Job: close the side of a suit's spine cover that faces the wearer, and let air through. Lengths run along the spine tube's axis from the frame's cross tube.

The tube is 36 × 26 mm. It is straight to 116 mm, bends 20 degrees toward the wearer at 300 mm radius, then runs straight. The mating cover is PA6 too, and is screwed to the tube at 110 mm only. Its rim lies 13 mm in front of the tube's axis. Its half width is 42 mm at the yoke, 34 mm from 172 to 276, and 38 mm at the top. Six bosses, 7.5 mm across with M3 threads, end level with the rim at 92, 205 and 300 mm, 24 mm either side of the middle. All six stand square to the tube's lower straight, even where the rim slopes.

The yoke ends at 42 mm and the shoulder head starts at 356. A stop screw in the tube at 316 mm must stay reachable. Keep within 24 mm of the tube's axis. Expect sweat, damp and 0 to 40 °C. We build 200 a year.

This is a long, shallow cover with no strap load, so it is moulded in PA6 with a 1.8 mm wall. Its outer face lies 20 mm from the tube's axis.

Damp and heat can lengthen nylon by about 1 %. The lid is therefore located on the cover at one place only: the two posts at 92 mm have cups 0.8 mm deep that fit round the cover's bosses. The cover is of the same nylon, so both grow together from its screws at 110 mm. From there the lid's upper 243 mm may grow 2.4 mm and has 3 mm of room; the lower 67 mm may grow 0.7 mm and has 0.8.

Six 10 mm posts meet the bosses. Their screw heads sit in wells over 3 mm floors, away from the wearer's back. Five slots, 36 × 5 mm, let air through the upper half, and a 9 mm hole gives a key access to the stop screw. Posts, wells, slots and hole all point the same way, although the lid is curved, so a plain two-part mould releases them.

CAD program (CadQuery, mm):

```python
"""Arch lid, in the yoke's axes: x up the spine, y to the wearer's left, z backward. The cross tube's axis lies at x = 0, z = 98."""

import math
import cadquery as cq

RIGHT, LEFT = -1, 1  # along y; the wearer faces -z
WALL, COVER_WALL, SEAM, SHELL_R = 2, 1.8, 0.3, 6  # the covers carry no strap, and are thinner
DRAFT, LID_DRAFT, RIB_DRAFT = 1, 3, 0.6
CLEAR = {2: 2.4, 2.5: 2.9, 3: 3.4, 4: 4.5}  # ISO 273 clearance holes
BOSS_D, WELL_D, WELL_FLOOR = 7.5, 6.5, 3
TUBE_H = 26
TUBE_Z = 98
STOP_IN = 40
YOKE_HIGH = 42
NECK_HALF, NECK_FRONT = 42, 78
ARCH_RISE, ARCH_R, ARCH_TURN, ARCH_RUN = 116, 300, 20, 135
ARCH_BENT = ARCH_RISE + ARCH_R * math.radians(ARCH_TURN)
ARCH_END = ARCH_BENT + ARCH_RUN
NECK_SEAM = 0.8
HEAD_SEAM = 3
ARCH_TIP = ARCH_END + SEAM - HEAD_SEAM
ARCH_UNDER = NECK_FRONT - TUBE_Z
ARCH_ROWS = [(YOKE_HIGH + NECK_SEAM, NECK_HALF), (68, 40), (94, 38), (120, 36), (146, 35), (172, 34), (198, 34),
             (224, 34), (250, 34), (276, 34), (302, 35), (328, 36), (ARCH_TIP, 38)]
ARCH_RIBS, ARCH_SCREW_Y = (92, 205, 300), 24
ARCH_POST_D, ARCH_CUP, ARCH_CUP_MOUTH = 10, 0.8, 8.2  # the lid's lowest posts are cupped, and locate it on the shell's bosses
ARCH_VENTS = (226, 240, 254, 268, 282)


def tan(angle):
    return math.tan(math.radians(angle))


def pos(x, y, z):
    return cq.Location((x, y, z))


def tilt(angle):
    return cq.Location((0, 0, 0), (0, 1, 0), angle)


def along_arch(s):
    """The back tube's axis, s from the cross tube, in the yoke's axes."""
    turn = min(max(math.degrees((s - ARCH_RISE) / ARCH_R), 0), ARCH_TURN)
    return pos(min(s, ARCH_RISE), 0, TUBE_Z - ARCH_R) * tilt(turn) * pos(max(s - ARCH_BENT, 0), 0, ARCH_R)


def turned(*profile):
    """A solid of revolution about z from (diameter, z) corners."""
    return cq.Workplane("XZ").polyline([(d / 2, z) for d, z in profile]).close().revolve(360, (0, 0, 0), (0, 1, 0))


def post(d, end, root):
    """A drafted boss, or the well that a pin leaves: d across at `end`, and wider toward `root`."""
    return turned((0, end), (d, end), (d + 2 * abs(root - end) * tan(RIB_DRAFT), root), (0, root))


def half_section(half, rim, top, inset=0.0, past=4):
    """Half a shell from its rim: drafted sides and a top. With an inset it is the room inside, which runs past the rim."""
    low, side = (-past if inset else 0), rim - top - inset
    wide, narrow = (half - inset - y * tan(LID_DRAFT) for y in (low, side))
    corners = [(-narrow, rim - side, 0), (-wide, rim - low, 0), (wide, rim - low, 0), (narrow, rim - side, 0)]
    face = cq.Face.makeFromWires(cq.Wire.makePolygon([cq.Vector(*c) for c in corners], close=True))
    return face.fillet2D(SHELL_R - inset, [v for v in face.Vertices() if v.Y < rim - 4]).outerWire()


def upright(x, rim, lean):
    """The plane of a section across x, leaning about the rim to draft an end."""
    return pos(x, 0, rim) * tilt(lean) * pos(0, 0, -rim) * cq.Location(cq.Plane.named("YZ"))


def arch_body(inset=0.0):
    """Open at both ends."""
    rim, sections = -TUBE_H / 2, []
    for s, half in ARCH_ROWS:
        first, last = s == ARCH_ROWS[0][0], s == ARCH_TIP
        shape = half_section(half, rim - SEAM, ARCH_UNDER, inset)
        sections.append(shape.moved(along_arch(s) * upright((last - first) * inset / 4, rim, -DRAFT * first)))
    return cq.Workplane(obj=cq.Solid.makeLoft(sections))


def under(s):
    """How far up the spine the lid's wall lies at s."""
    return (along_arch(s) * pos(0, 0, ARCH_UNDER + WALL / 2)).toTuple()[0][0]


ARCH_SEATS = [(along_arch(s) * pos(0, 0, -TUBE_H / 2)).toTuple()[0] for s in ARCH_RIBS]
ARCH_SCREWS = [(x, s * ARCH_SCREW_Y, z) for x, _, z in ARCH_SEATS for s in (RIGHT, LEFT)]

outer, room, middle = (arch_body(inset) for inset in (0, COVER_WALL, WALL / 2))
cup = turned((BOSS_D + SEAM, 0), (ARCH_POST_D, 0), (ARCH_POST_D - 2 * ARCH_CUP * tan(LID_DRAFT), ARCH_CUP), (ARCH_CUP_MOUTH, ARCH_CUP))

# Room for the head of an M3 screw under the face that it clamps
well = post(WELL_D, -WELL_FLOOR, -15).union(
    cq.Workplane("XY", origin=(0, 0, -WELL_FLOOR)).circle(CLEAR[3] / 2).extrude(WELL_FLOOR + 1)
)

lid = outer.cut(room)
for screw in ARCH_SCREWS:
    lid = lid.union(post(ARCH_POST_D, 0, -15).translate(screw).intersect(middle))
for screw in ARCH_SCREWS[:2]:
    lid = lid.union(cup.translate(screw))
for screw in ARCH_SCREWS:
    lid = lid.cut(well.translate(screw))

lid = lid.cut(cq.Workplane("XY").center(under(ARCH_END - STOP_IN), 0).circle(9 / 2).extrude(TUBE_Z))
lid = lid.cut(cq.Workplane("XY").pushPoints([(under(s), 0) for s in ARCH_VENTS]).slot2D(36, 5, 90).extrude(TUBE_Z))

result = lid
```
